The elbow pin on the crank side of a scissor jack joins two arms and takes the thrust of the screw that crosses it. The datum is the pin's centre.

- Four arm ears with 26.4 mm holes turn on it, centred 24.75 and 27.75 mm to each side.
- Outside them come 3 mm rings, then end caps 65 mm apart. The caps are 3.5 mm thick with a 16 mm bore, and can be struck inwards to 14.5 mm over their inner 2 mm.
- A 14 mm screw spins through the middle, square to the pin.
- On the crank side a 28.6 mm washer with a 14.3 mm bore presses with 17.6 kN, its face 9 mm from the centre.
- On the other side a collar with a 21 mm nose pushes when the jack folds.
- The screw, 12.5 mm plain bar here, needs a light drag against road vibration from a 12.5 x 2.5 mm O-ring.
- 100,000 a year, exposed to salt.

Seventeen kilonewtons in the middle of a cross-drilled pin is a bending problem. Half the thrust, 8.8 kN, acts on a lever of about 19 mm. Over the roughly 340 mm³ left beside the hole and its recesses, that is about 490 MPa. So the pin is 26 mm boron steel 23MnB4, tempered to HRC 34 and coated with zinc flake.

It is headed with a 16 mm spigot on each end, grooved to 14.5 mm for the caps. The cross hole is 14.5 mm, so the screw spins freely. Spot faces on both sides, 4 mm deep for the washer and 1.5 mm for the collar, give them flats on a round pin.

Under the washer's seat is a 16.5 mm gland. It leaves 2 mm round the bar for the 2.5 mm cord, a squeeze of a fifth, and its flared mouth lets the ring in. The washer covers it.

The part in CadQuery (millimetres):

```python
"""Plain trunnion."""

import cadquery as cq

UPPER_W, SIDE_PLAY = 58, 0.5
EAR_HOLE = 26.4
TRUNNION_D = 26
SPACER = (EAR_HOLE, 29, 3)
TRUNNION_L = UPPER_W + 2 * (SPACER[2] + SIDE_PLAY)
SEAT_D, WASHER_SEAT, INNER_SEAT = 29, 4, 1.5  # spot faces and their depths
GLAND_D, GLAND_H = 16.5, 3.4  # under the bearing washer: the plain trunnion squeezes the brake O-ring by a fifth onto the screw
GLAND_MOUTH_D, GLAND_LEAD_IN = 17.3, 60
CAP_H = 3.5
SPIGOT_D, GROOVE_D, GROOVE_L = 16, 14.5, 2  # each cap is staked into a groove round a spigot of its trunnion
SCREW_HOLE = 14.5


def trunnion_section():
    end, groove, spigot = TRUNNION_L / 2, GROOVE_D / 2, SPIGOT_D / 2
    half = [(TRUNNION_D / 2, end), (groove, end), (groove, end + GROOVE_L), (spigot, end + GROOVE_L), (spigot, end + CAP_H), (0, end + CAP_H)]
    return [(x, -z) for x, z in reversed(half)] + half


def trunnion(cross_hole, *seats):
    """Along z, with a spigot for a cap on each end. The screw crosses it along y; the first seat (diameter, depth) is on the crank side, at -y."""
    part = (
        cq.Workplane("XZ")
        .polyline(trunnion_section())
        .close()
        .revolve(360, (0, 0), (0, 1))
        .edges("%CIRCLE")
        .edges(cq.selectors.RadiusNthSelector(-1))
        .fillet(0.4)
    )
    for side, (diameter, depth) in zip(("XZ", "ZX"), seats):
        seat = cq.Workplane(side).workplane(offset=TRUNNION_D / 2 - depth)
        part = part.cut(seat.circle(diameter / 2).extrude(depth + 1))
    return part.cut(cq.Workplane("XZ").circle(cross_hole / 2).extrude(TRUNNION_D, both=True))


body = trunnion(SCREW_HOLE, (SEAT_D, WASHER_SEAT), (SEAT_D, INNER_SEAT))

result = body.copyWorkplane(
    cq.Workplane("XZ", origin=(0, WASHER_SEAT - TRUNNION_D / 2, 0))
).cskHole(GLAND_D, GLAND_MOUTH_D, GLAND_LEAD_IN, depth=GLAND_H)
```
